- Seals the plastic cap on the back of a robot joint against dust and splashes (IP54).
- Housing rim: Ø90 outside and Ø84.5 inside, measured square to the joint's axis. The rim's plane is tilted 10° to that.
- Cap: its edge lies parallel to the rim. Hard stops hold it 2.0 mm above the rim, whatever the screws do.
- Two lips on the cap, Ø84.2 outside, dip into the housing's bore and must stay free.
- Three screws draw the cap down with about 200 N each. The cap is thin and must not bow.
- The cap comes off for repairs, and the seal should then stay on the housing.
- 6,000 a year.

The stops fix the gap at 2 mm, so the seal has to fill it with a soft push. Closed-cell foam 3 mm thick is squeezed by a third; open cells would still let water through at that squeeze. Solid rubber would have to bulge sideways to give that much, and would bow the cap.

The face is about 703 mm², so the screws could press it with at least 600 / 703 = 0.85 MPa. Soft foam needs far less, and the stops take the rest.

A round rim cut at 10° is an ellipse, longer by 1 / cos 10° = 1.015. The ring is therefore 92.0 × 90.6 mm outside and 86.9 × 85.6 inside, so it is 2.5 mm wide. It covers the outer 2.2 mm of the rim's 2.75, and down at the rim it leaves 0.7 mm to the cap's lips. Higher up it needs that room: the foam stands square to the tilted rim, but the lips run along the joint's axis. Over the closed gap the foam leans 2 × sin 10° = 0.35 mm toward the rim's low side. The lips begin 28° from the rim's highest point, so there 0.7 − 0.35 × cos 28° = 0.4 mm stays free, and 0.2 mm while the cap goes on and the foam is still 3 mm thick. A hole of 85.7 × 84.4 mm would let the ring cover the whole rim, but the foam would press 0.2 mm into the lips, and 0.4 mm while the cap goes on. A round ring would miss the long axis by 0.7 mm at each end.

It is cut on a steel-rule die from self-adhesive sheet, so it stays on the housing when the cap comes off.

The model, in build123d:

```python
"""Large cap gasket."""

import functools
import math
from dataclasses import dataclass
from build123d import *

GAP = 0.5  # each link stands back so far from the plane in which two links part
LOCATE = 0.02
NIP = 0.2  # stays open behind clamp ring and output flange, so that their screws clamp the roller bearing's rings at any width within the catalogue's 0.12
WALL = 3.5
RIM_SLOPE = 10
POST_LOW = 15
POST_HIGH = 5
THIN_W, THIN_RING, MOTOR_SEAL_W, OUTPUT_SEAL_W, LIP = 4, 7, 4, 4, 1  # 67-series bearings: width, outside less bore
TRACK_STEP = 0.2  # the motor seal's track is so much smaller than the bearing's seat behind it, so that the inner ring passes it untouched
HOLDER_L = 8.5
HOLDER_FLOOR = 2
HOLDER_PILOT = 1
HUB_T = 3
HUB_PILOT = 2
CAM_PILOT = 1.5
CAM_SET = 0.3
SLEEVE_WALL = 0.9
BOSS_WASHER_T = 2
TUBE_STOP = 1.5
WASHER_T = 1
SPRING_H = 1
NUT_T = 2.5
STAR_T = 1.5
SHIELD_T = 3.7
GUARD_D = 44
GUARD_H = 3.5
MOTOR_RING_HUB = 3.3
BOARD_T = 1.6
GASKET_T = 3
BAND_STEP = 1
BAND_T = 2
BAND_UNDER = 1.3


@dataclass(frozen=True)
class Joint:
    """One size of joint. z runs from the gap at its output into the housing, and the port for the next link points along +x."""

    name: str
    d: float  # barrel
    port_z: float  # gap to the port's axis
    port: float  # axis to the gap at the port
    front: float  # the housing's front face
    rim: float  # the middle of the cap's slanted seat
    top: float  # the cap's flat top
    crown: float  # the cap's edge radius
    bore: float  # port bore and output spigot
    spigot: tuple  # its length, wall and disc
    radial: tuple  # screws through the port: thread, length, number, distance from the gap
    band_w: float
    clamp: tuple  # ring before the output bearing: thickness, bolt circle, thread, screw length
    roller: tuple  # crossed roller bearing: bore, outside, width, rollers' circle
    seal: tuple  # output seal: shaft, outside
    gear: int  # strain wave size
    spline: tuple  # circular spline: outside, width, bolt circle, screws
    cup: tuple  # flexspline: length below the circular spline, boss diameter, boss thickness, bore, bolt circle, screws, their thread and length
    output: tuple  # the output flange's screws, between the flexspline's: bolt circle, thread, length
    cam: tuple  # the wave generator's screws: bolt circle, thread, length
    nose: float  # the motor shaft at its front bearing
    tube_seal: tuple  # the seal between that shaft and the wire tube: outside, width
    motor: tuple  # outside, stack, overhang of the windings, stator bore, air gap, rotor bore, bare rim
    slots: tuple  # stator slots, rotor poles
    spring: tuple  # the brake's wave spring: sheet, nested turns, how far it is squeezed, newtons then

    port_place = property(lambda j: Pos(j.port, 0, j.port_z) * Rot(0, 90, 0))
    rim_plane = property(lambda j: Plane(Pos(0, 0, j.rim) * Rot(0, -RIM_SLOPE, 0)))
    step_d = property(lambda j: j.d - 2 * BAND_STEP)
    band_d = property(lambda j: j.step_d - BAND_UNDER + 2 * BAND_T)
    front_seat = property(lambda j: round(j.nose + THIN_RING + LOCATE, 2))  # the thin bearing is pressed on its shaft and only bonded here, so that it keeps its play
    track = property(lambda j: j.nose - TRACK_STEP)
    has_holder = property(lambda j: j.tube_seal[0] > j.nose)  # where the shaft's nose is too thin to take the tube seal
    guard_h = property(lambda j: GUARD_H if j.motor[0] < GUARD_D else 0)  # where the motor's leads begin under the brake star
    step_w = property(lambda j: j.band_w + 1)
    floor = property(lambda j: GAP + j.spigot[0])
    gear_room = property(lambda j: j.spline[0] + 2 * SLEEVE_WALL)
    gear_wall = property(lambda j: j.spline[0] + 2 * WALL + 2)
    rear_bore = property(lambda j: j.d - 6)
    cap_bore = property(lambda j: j.rear_bore + 0.5)
    post_r = property(lambda j: j.d / 2 - 7.5)
    rib_r = property(lambda j: j.d / 2 - 6.75)
    board_d = property(lambda j: j.d - 9)
    way_r = property(lambda j: j.d / 2 - 6)
    pitch_d = property(lambda j: j.gear * 2.54)
    z_roller = property(lambda j: GAP + j.clamp[0])
    z_output_seal = property(lambda j: j.z_roller - OUTPUT_SEAL_W)
    z_hub = property(lambda j: j.z_roller + j.roller[2])
    z_plate = property(lambda j: j.z_roller + HUB_PILOT + NIP)
    z_tube = property(lambda j: j.z_plate + TUBE_STOP)
    z_boss = property(lambda j: j.z_hub + HUB_T)
    z_washer = property(lambda j: j.z_boss + j.cup[2])
    z_heads = property(lambda j: j.z_washer + BOSS_WASHER_T)
    z_spline = property(lambda j: j.z_boss + j.cup[0])
    z_web = property(lambda j: j.z_spline + j.spline[1])
    z_nose = property(lambda j: j.z_web - CAM_SET - CAM_PILOT)
    z_cam_screws = property(lambda j: j.z_spline + (HOLDER_PILOT - HOLDER_FLOOR) * j.has_holder)
    z_holder = property(lambda j: j.z_spline + HOLDER_PILOT - HOLDER_L)
    z_tube_seal = property(lambda j: (j.z_holder if j.has_holder else j.z_nose) + j.tube_seal[1] + 0.2)  # the floor of its seat
    z_seal = property(lambda j: j.z_web + 0.6)
    z_bearing = property(lambda j: j.z_seal + MOTOR_SEAL_W + LIP)
    z_stack = property(lambda j: j.z_bearing + THIN_W + 1 + j.motor[2])
    z_barrel = property(lambda j: j.z_stack + j.motor[1])
    z_brake = property(lambda j: j.z_barrel + j.motor[2] - 1.5)
    z_star = property(lambda j: j.z_brake + 2 * WASHER_T + SPRING_H)
    z_deck = property(lambda j: j.z_star + STAR_T + WASHER_T)
    z_ring = property(lambda j: j.z_deck + NUT_T + 0.7)
    z_rear = property(lambda j: j.z_ring + MOTOR_RING_HUB)
    z_tail = property(lambda j: j.z_rear + THIN_W)
    z_guide = property(lambda j: j.z_tail + 0.9)
    z_encoder = property(lambda j: j.z_guide + THIN_W)
    z_shield = property(lambda j: j.z_deck + SHIELD_T)
    z_board = property(lambda j: j.z_shield + POST_LOW)
    z_top = property(lambda j: j.z_board + BOARD_T)
    z_post = property(lambda j: j.z_top + POST_HIGH)


LARGE = Joint("Large", d=90, port_z=62, port=58, front=13, rim=102, top=122, crown=13, bore=80, spigot=(12, 7, 3.6), radial=(4, 10, 8, 6.5), band_w=10.5,
              clamp=(6, 80, 4, 16), roller=(40, 65, 10, 52.5), seal=(50, 58), gear=20, spline=(70, 7.5, 62, 12), cup=(21.3, 32, 3, 16, 24, 8, 5, 12),
              output=(33, 4, 16), cam=(22, 3, 10), nose=30, tube_seal=(14, 3), motor=(60, 18, 4.5, 43, 0.6, 33, 1.8), slots=(18, 20), spring=(0.4, 2, 0.44, 210))


def gasket_radii(j):
    stretch = 1 / math.cos(math.radians(RIM_SLOPE))
    return [(r * stretch, r) for r in (j.d / 2 + 0.3, j.d / 2 - 2.2)]  # the hole clears the cap's lips, though the foam leans toward them at the rim's high side


@functools.cache
def make_cap_gasket(j):
    """Self-adhesive, on the housing's rim. Drawn at its free thickness, into the cap."""
    outer, inner = gasket_radii(j)
    with BuildPart() as gasket:
        with BuildSketch():
            Ellipse(*outer)
            Ellipse(*inner, mode=Mode.SUBTRACT)
        extrude(amount=GASKET_T)
    return gasket.part


result = make_cap_gasket(LARGE)
```
